Design the former for one secondary coil of a split-core current transformer.

- It slides onto a straight steel core leg, 15 x 15 mm. Datum: the leg's axis, at mid-length of the coil.
- Ribs in the housing stop it at ±42.3 mm along the axis.
- Housing walls are 14.3 mm from the axis, but only 12.8 mm over the middle ±37 mm.
- It carries up to 60 turns, each of two 1.18 mm enamelled wires side by side (about 2.5 mm a turn), under 0.2 mm of tape.
- The coil's leads must get out past the ends.
- Spindle winding, then varnish; flame rating V0.
- 12,000 a year.

The walls leave little height, so the coil must be long and thin. At 84 mm the bobbin has 0.3 mm to spare at each end. Flanges of 1.6 mm leave 80.8 mm for wire: 32 turns a layer, so 60 turns fit in two layers.

The tube is 18.4 mm square outside. With 3 mm for wire and 0.2 mm of tape, the coil reaches 12.4 mm from the axis, inside the 12.8 mm limit. The 26 mm flanges reach 13 mm, but they sit beyond the narrow part.

I mould it in glass-filled PBT, which stays stiff under winding tension. Two mould halves form the winding room, and a tapered slide from each end forms the bore. The bore therefore opens from 15.4 mm at the middle to 16.3 mm at the ends, where the wall thins from 1.5 to about 1 mm. The tube's corners have a 1.5 mm radius for the wire, and 4 mm notches in the flanges pass the leads.

The model, in CadQuery:

```python
"""Bobbin."""

import math

import cadquery as cq

BOTH = (-1, 1)
DRAFT = 0.6
BOBBIN_L, BORE, TUBE, TUBE_R, FLANGE, FLANGE_T, NOTCH_W = 84, 15.4, 18.4, 1.5, 26, 1.6, 4
COIL_L = BOBBIN_L - 2 * FLANGE_T
SLOPE = math.tan(math.radians(DRAFT))


def drafted(width, height):
    """Outline that is widest at mid-height and narrows toward top and bottom by the draft."""
    w, h = width / 2, height / 2
    end = w - h * SLOPE
    return [(w, 0), (end, h), (-end, h), (-w, 0), (-end, -h), (end, -h)]


# Lies along y; the leads pass the notches of its flanges
bobbin = (
    cq.Workplane("XZ")
    .polyline(drafted(TUBE, TUBE)).close()
    .extrude(COIL_L / 2 + 1, both=True)
    .faces(">Z or <Z").edges("|Y").fillet(TUBE_R)
)

flange_front = (
    cq.Workplane("XZ")
    .polyline(drafted(FLANGE, FLANGE)).close()
    .extrude(BOBBIN_L, both=True)
)
for s in BOTH:
    flange = (
        cq.Workplane("YZ", origin=(0, s * (BOBBIN_L - FLANGE_T) / 2, 0))
        .polyline(drafted(FLANGE_T, FLANGE)).close()
        .extrude(FLANGE, both=True)
        .intersect(flange_front)
    )
    bobbin = bobbin.union(flange)

notch_top = NOTCH_W / 2
notch_bottom = notch_top - (FLANGE - TUBE) / 2 * SLOPE
for s in BOTH:
    notch = (
        cq.Workplane("XZ")
        .polyline([
            (-notch_top, s * FLANGE / 2),
            (notch_top, s * FLANGE / 2),
            (notch_bottom, s * TUBE / 2),
            (-notch_bottom, s * TUBE / 2),
        ])
        .close()
        .extrude(BOBBIN_L, both=True)
    )
    bobbin = bobbin.cut(notch)

# The bore widens from the middle toward both ends
bore_end = BORE + BOBBIN_L * SLOPE
bore = (
    cq.Workplane("XZ")
    .rect(BORE, BORE)
    .workplane(offset=BOBBIN_L / 2)
    .rect(bore_end, bore_end)
    .loft(ruled=True)
)
bobbin = bobbin.cut(bore).cut(bore.mirror("XZ"))

result = bobbin
```
